The tablet on our library robot needs a holder from which staff can lift it without tools, but which it doesn't leave when the robot brakes or crosses a sill.

- Tablet: 196 mm wide, 132 high, 8 thick. The screen is 176 mm wide, in the middle, and must stay uncovered.
- Charging plug: in the tablet's edge at the reader's right, 93 mm above the tablet's foot, with a 3.5 mm lead.
- Mounting: a flat pine face, 96 x 61 mm, that leans back by 12 degrees. It takes wood screws.

Readers press on the screen with up to 50 N. Keep any tool simple: we need only 400 a year, and the tooling money is short.

I make it a shallow tray, open at the top, so that the tablet slides in from above and its own weight keeps it there. ABS, injection moulded, gives thin even walls and a clean look.

The tray is 204 x 128 x 14 mm with 3 mm walls, and leaves 1 mm beside the tablet. The tablet stands 7 mm above the tray's top edge, enough to grip.

Two tabs, 40 mm long, reach 4.6 mm over the tablet's edges with 0.6 mm of play, and stop short of the screen. Tabs would normally call for slides in the mould. Instead, the back has a window under each, through which blades of the mould form its underside.

A 14 mm notch in one side lets the plug in. Two countersunk holes, 36 mm apart, hold the tray to the pine, with the heads flush behind the tablet.

CAD program (FreeCAD, mm):

```python
"""Tablet holder. A tray, open toward +y, in which the tablet slides down under two tabs.
The origin lies on the tray's back, midway between the screws; the tablet's foot stands at y = -49."""

import math
import FreeCAD as App
import Part
from FreeCAD import Vector

CLEAR = {3: 3.4, 4: 4.5, 5: 5.5, 6: 6.6, 10: 11, 12: 13}
HOLDER = (204, 128, 14)
HOLDER_RISE = 76
TABLET_PLUG = 32
HOLDER_WALL = 3
HOLDER_TAB = (6, 40, 2.4)
HOLDER_SCREWS = [(-18, 0), (18, 0)]


def outline(x0, y0, x1, y1, z, r=0):
    """A rectangular wire at height z, with corners of radius r."""
    if not r:
        return Part.makePolygon([Vector(x0, y0, z), Vector(x1, y0, z), Vector(x1, y1, z),
                                 Vector(x0, y1, z), Vector(x0, y0, z)])
    m = r * (1 - math.sqrt(0.5))
    curves = [
        Part.LineSegment(Vector(x0 + r, y0, z), Vector(x1 - r, y0, z)),
        Part.Arc(Vector(x1 - r, y0, z), Vector(x1 - m, y0 + m, z), Vector(x1, y0 + r, z)),
        Part.LineSegment(Vector(x1, y0 + r, z), Vector(x1, y1 - r, z)),
        Part.Arc(Vector(x1, y1 - r, z), Vector(x1 - m, y1 - m, z), Vector(x1 - r, y1, z)),
        Part.LineSegment(Vector(x1 - r, y1, z), Vector(x0 + r, y1, z)),
        Part.Arc(Vector(x0 + r, y1, z), Vector(x0 + m, y1 - m, z), Vector(x0, y1 - r, z)),
        Part.LineSegment(Vector(x0, y1 - r, z), Vector(x0, y0 + r, z)),
        Part.Arc(Vector(x0, y0 + r, z), Vector(x0 + m, y0 + m, z), Vector(x0 + r, y0, z)),
    ]
    return Part.Wire([c.toShape() for c in curves])


def flared(x0, y0, x1, y1, z, height, draft, r=0):
    """A block that starts as a rectangle at z and widens by the draft angle over its height."""
    g = abs(height) * math.tan(math.radians(draft))
    start = outline(x0, y0, x1, y1, z, r)
    end = outline(x0 - g, y0 - g, x1 + g, y1 + g, z + height, r + g if r else 0)
    return Part.makeLoft([start, end], True, True)


def edges_at(shape, z):
    """The edges that lie at height z."""
    return [e for e in shape.Edges if abs(e.CenterOfMass.z - z) < 0.001]


HOLDER_FOOT, TAB_Z = HOLDER_RISE - HOLDER[1], HOLDER[2] - HOLDER_TAB[2]
TAB_X = HOLDER[0] / 2 - HOLDER_WALL + 0.4 - HOLDER_TAB[0] / 2


def holder_body():
    body = flared(-HOLDER[0] / 2, HOLDER_FOOT, HOLDER[0] / 2, HOLDER_RISE, 0, HOLDER[2], 1, 6)
    return body.makeFillet(2, edges_at(body, 0))


def holder_room():
    x, y = HOLDER[0] / 2 - HOLDER_WALL, HOLDER_FOOT + HOLDER_WALL
    room = flared(-x, y, x, y + HOLDER[1] + 10, HOLDER_WALL, HOLDER[2], 1, 3)
    return room.makeFillet(1, edges_at(room, HOLDER_WALL))


def tab_windows():
    """The openings through which the mould forms the tabs' undersides."""
    dx, dy = HOLDER_TAB[0] / 2, HOLDER_TAB[1] / 2
    return [flared(x - dx, -dy, x + dx, dy, TAB_Z, -TAB_Z, 1) for x in (-TAB_X, TAB_X)]


holder = holder_body().cut(holder_room())

plug_x, plug_y = HOLDER[0] / 2, HOLDER_RISE - TABLET_PLUG
holder = holder.cut(flared(plug_x - 7, plug_y - 7, plug_x + 7, plug_y + 7, HOLDER_WALL + 1.2, HOLDER[2], 3))

tabs = [Part.makeBox(*HOLDER_TAB, Vector(x - HOLDER_TAB[0] / 2, -HOLDER_TAB[1] / 2, TAB_Z))
        for x in (TAB_X, -TAB_X)]
holder = holder.multiFuse(tabs).removeSplitter()

for window in tab_windows():
    holder = holder.cut(window)

r, sink = CLEAR[4] / 2, 8 / 2
for x, y in HOLDER_SCREWS:
    holder = holder.cut(Part.makeCylinder(r, HOLDER_WALL, Vector(x, y, 0)))
    holder = holder.cut(Part.makeCone(r, sink, sink - r, Vector(x, y, HOLDER_WALL - (sink - r))))

result = holder
Part.show(result)
```
